The last gear of a pool robot's brush drive sits on the end of the brush shaft. Take as zero the point where the shaft's flat begins, and count outward in mm.

The shaft is stainless, 8 in diameter and 7 over the flat, and ends at 10.8 with an M4 thread. A 12 mm washer under a screw holds the gear on. Inboard, the flange of a fixed bush, 16 across, ends at −0.3; the gear runs against it and locates the brush.

Its driver is an acetal idler of 13 teeth, module 1.5, 20 degrees, shifted by +0.35 module, 19.65 away and spanning 0 to 11; its teeth are drafted by 0.6 degrees and are thickest at 0. The idler is driven by 40 teeth on the wheel, and the brush must turn 3⅓ times as fast as that wheel.

Normal torque is 0.3 N m; a jammed brush gives 1.32 N m. It runs in sandy water without grease. Yearly need: 120,000.

40 divided by 3⅓ gives 12 teeth. So few would be undercut at the root, just where a jam loads them: 1.32 N m at 9 mm is 147 N on a tooth. I shift the profile outward by 0.35 module, which thickens the root and suits the 19.65 mm centre distance. The roots are round, and the tips a tenth of a module short. With a face of 11 mm, the root then sees an estimated 30 MPa in a jam, still to be tested.

PBT with 30 % glass bears that and keeps its size in water, where nylon would swell and close the backlash. It also differs from the acetal idler, which helps two gears that run without grease.

The D-shaped bore has only 0.02 mm to spare at its tight end, so the gear doesn't hammer on its flat. At 11 mm the gear is 0.2 longer than the shaft's seat; the washer therefore meets the gear before the shaft. The gear's other end bears only on the step where the flat begins, about 3 mm², which at PBT's 130 MPa carries some 400 N. An M4 screw tightened with 1 N m pulls with about 1,250 N, so the gear gives there until the washer rests on the shaft. That takes 0.2 of the 0.3 mm to the bush, and the gear still runs free. Teeth and bore are drafted and moulded in one half.

The part in CadQuery (millimetres):

```python
"""Brush gear. z = 0 is its outer face, 11 mm out from where the shaft's flat begins, and z runs inward, so that its teeth taper against the idler's."""

from math import acos, cos, pi, radians, sin, sqrt, tan
import cadquery as cq

LEAST_DRAFT = 0.55
BACKLASH, ROOT_ROUND = 0.3, 0.3  # mm, and modules
BRUSH_MODULE = 1.5
BRUSH_TEETH = 12
GEAR_SHIFT = 0.35  # of idler and brush gear, whose roots then bear the motor's peak torque with 30 MPa
GEAR_W = 11
SHAFT_D, SHAFT_FLAT = 8, 7


def lean(depth, draft):
    """How far a drafted face moves over that depth."""
    return abs(depth) * tan(radians(draft))


def flatted(d, flat, root, tip, draft=LEAST_DRAFT):
    """The core pin of a hole with a flat toward +x: d across at its tip, and wider toward its root."""

    def outline(sketch, wider=0.0):
        r, x = d / 2 + wider, flat - d / 2 + wider
        y = sqrt(r**2 - x**2)
        return sketch.moveTo(x, -y).lineTo(x, y).threePointArc((-r, 0), (x, -y)).close()

    pin = outline(cq.Workplane("XY", origin=(0, 0, tip)))
    return outline(pin.workplane(offset=root - tip), lean(tip - root, draft)).loft(ruled=True)


def gear_outline(sketch, module, teeth, thicker=-BACKLASH / 2, tip=1.0, root=1.25, root_round=ROOT_ROUND, inset=0.0):
    """Involute teeth of 20 degrees with round roots, the first along +x; inset shrinks them all round, for draft."""
    r = module * teeth / 2
    base, floor, high = r * cos(radians(20)), r - root * module - inset, r + tip * module - inset
    low = floor + root_round * module

    def involute(at):
        a = acos(min(base / at, 1))
        return tan(a) - a

    def half(at):
        return (pi * module / 2 + thicker - 2 * inset) / (2 * r) + involute(r) - involute(at)

    def spot(at, way, k):
        a = 2 * pi * k / teeth + way * half(at)
        return at * cos(a), at * sin(a)

    radii = [low + (high - low) * k / 4 for k in range(5)]
    sketch = sketch.moveTo(*spot(low, -1, 0))
    for k in range(teeth):
        sketch = (
            sketch.spline([spot(at, -1, k) for at in radii[1:]], includeCurrent=True)
            .threePointArc(spot(high, 0, k), spot(high, 1, k))
            .spline([spot(at, 1, k) for at in radii[-2::-1]], includeCurrent=True)
            .threePointArc(spot(floor, 0, k + 0.5), spot(low, -1, k + 1))
        )
    return sketch.close()


def toothed(module, teeth, root_z, tip_z, draft=0.6, **form):
    """A gear along z, drafted toward tip_z."""
    gear = gear_outline(cq.Workplane("XY", origin=(0, 0, root_z)), module, teeth, **form)
    gear = gear.workplane(offset=tip_z - root_z)
    return gear_outline(gear, module, teeth, inset=lean(tip_z - root_z, draft), **form).loft(ruled=True)


def keyed_bore():
    return flatted(SHAFT_D + 0.02, SHAFT_FLAT + 0.02, GEAR_W, 0)


def shifted_gear(teeth):
    """A small gear of the brush train, with its tips shortened by a tenth of a module."""
    thicker = 2 * GEAR_SHIFT * BRUSH_MODULE * tan(radians(20)) - BACKLASH / 2
    return toothed(BRUSH_MODULE, teeth, 0, GEAR_W, thicker=thicker, tip=0.9 + GEAR_SHIFT, root=1.25 - GEAR_SHIFT)


result = shifted_gear(BRUSH_TEETH).cut(keyed_bore())
```
